Please design the driven wheel shaft for an indoor robot, 40 a year at two per robot. Measure from the outer face of the outer bearing, outboard positive.

- Bearings: 12 mm bore, 8 mm wide, at 0 to −8 and −16 to −24. Their inner rings are 17.1 mm outside.
- A fixed retainer with a 24 mm bore covers 0 to +2.
- Belt pulley: 12 mm bore, −53 to −31, M4 set screw at −49, belt plane at −38.
- Wheel hub: 12 mm bore, +5 to +25.5, M4 set screw at +9. It is also drawn on from its outer end by an M5 screw and washer.

The wheel's load acts at +19: 200 N if the whole robot stands on one wheel. Sideways scrubbing can add 110 N at the tread, 62.5 mm from the axis. Torque peaks at 3 N m, with up to 250 N of belt pull. The shaft must not move endways in its bearings.

Every bore is 12 mm, so the shaft is one diameter, turned to 11.98 mm for a slide fit, with a single collar. The collar is 16 mm across from 0 to +5. It bears on the outer bearing's inner ring, passes through the retainer and gives the hub its shoulder. A circlip groove, 11.5 mm in diameter, sits just behind the inner bearing and closes the stack. The groove is 1.1 mm wide for a 1 mm circlip, which leaves 0.1 mm of end play, and on a slide fit alone the inner rings would creep round the turning shaft. Both rings are therefore set on the shaft with retaining compound, which a puller parts.

Worst bending is at the outer bearing's middle: 200 N × 23 mm + 110 N × 62.5 mm = 11.5 N m, or 68 MPa on 12 mm. C45 carries that with ample reserve for knocks.

Two milled flats, 1 mm deep and 6 mm long, meet the set screws, so burrs do not jam pulley or hub. The shaft ends at +25, half a millimetre inside the hub, so the M5 screw in its 12 mm deep thread pulls on the hub and not on the shaft's end. Blackening leaves the fits unchanged.

CAD program (CadQuery, mm):

```python
"""Axle. Z runs outboard from the robot's centre line; the outer face of the outer bearing is at z = 95."""

import cadquery as cq

THREAD_DEPTH = {3: 8, 4: 10, 5: 12}
LEAD_IN = 0.5
SLIDE_FIT = 0.02
AXLE_BEARING = (12, 17.1, 28, 8)  # 6001: bore, inner ring, outside, width
AXLE_D, AXLE_X, AXLE_COLLAR_D, AXLE_FLAT, CIRCLIP = 12, (42, 120), 16, 1, (11.5, 1.1)  # groove of DIN 471
BLOCK_X = (69, 95)
BEARING_X = (BLOCK_X[1] - 3 * AXLE_BEARING[3], BLOCK_X[1] - AXLE_BEARING[3])
HUB_X = (100, 120.5)
HUB_SCREW_X = 104
PULLEY_HUB = (23, 8)

AXLE_R = (AXLE_D - SLIDE_FIT) / 2
AXLE_FLATS = [(AXLE_X[0] + 1, AXLE_X[0] + PULLEY_HUB[1] - 1), (HUB_SCREW_X - 3, HUB_SCREW_X + 3)]

axle = (
    cq.Workplane("XZ")
    .polyline([
        (0, AXLE_X[0]),
        (AXLE_R - LEAD_IN, AXLE_X[0]),
        (AXLE_R, AXLE_X[0] + LEAD_IN),
        (AXLE_R, BLOCK_X[1]),
        (AXLE_COLLAR_D / 2, BLOCK_X[1]),
        (AXLE_COLLAR_D / 2, HUB_X[0]),
        (AXLE_R, HUB_X[0]),
        (AXLE_R, AXLE_X[1] - LEAD_IN),
        (AXLE_R - LEAD_IN, AXLE_X[1]),
        (0, AXLE_X[1]),
    ])
    .close()
    .revolve(360, (0, 0), (0, 1))
    .faces(">Z")
    .workplane()
    .hole(5, THREAD_DEPTH[5])
)

groove = (
    cq.Workplane("XY")
    .workplane(offset=BEARING_X[0])
    .circle(AXLE_D)
    .circle(CIRCLIP[0] / 2)
    .extrude(-CIRCLIP[1])
)
axle = axle.cut(groove)

for z0, z1 in AXLE_FLATS:
    flat = (
        cq.Workplane("XY")
        .box(AXLE_D, 2 * AXLE_D, z1 - z0, centered=(False, True, False))
        .translate((AXLE_D / 2 - AXLE_FLAT, 0, z0))
    )
    axle = axle.cut(flat)

result = axle
```
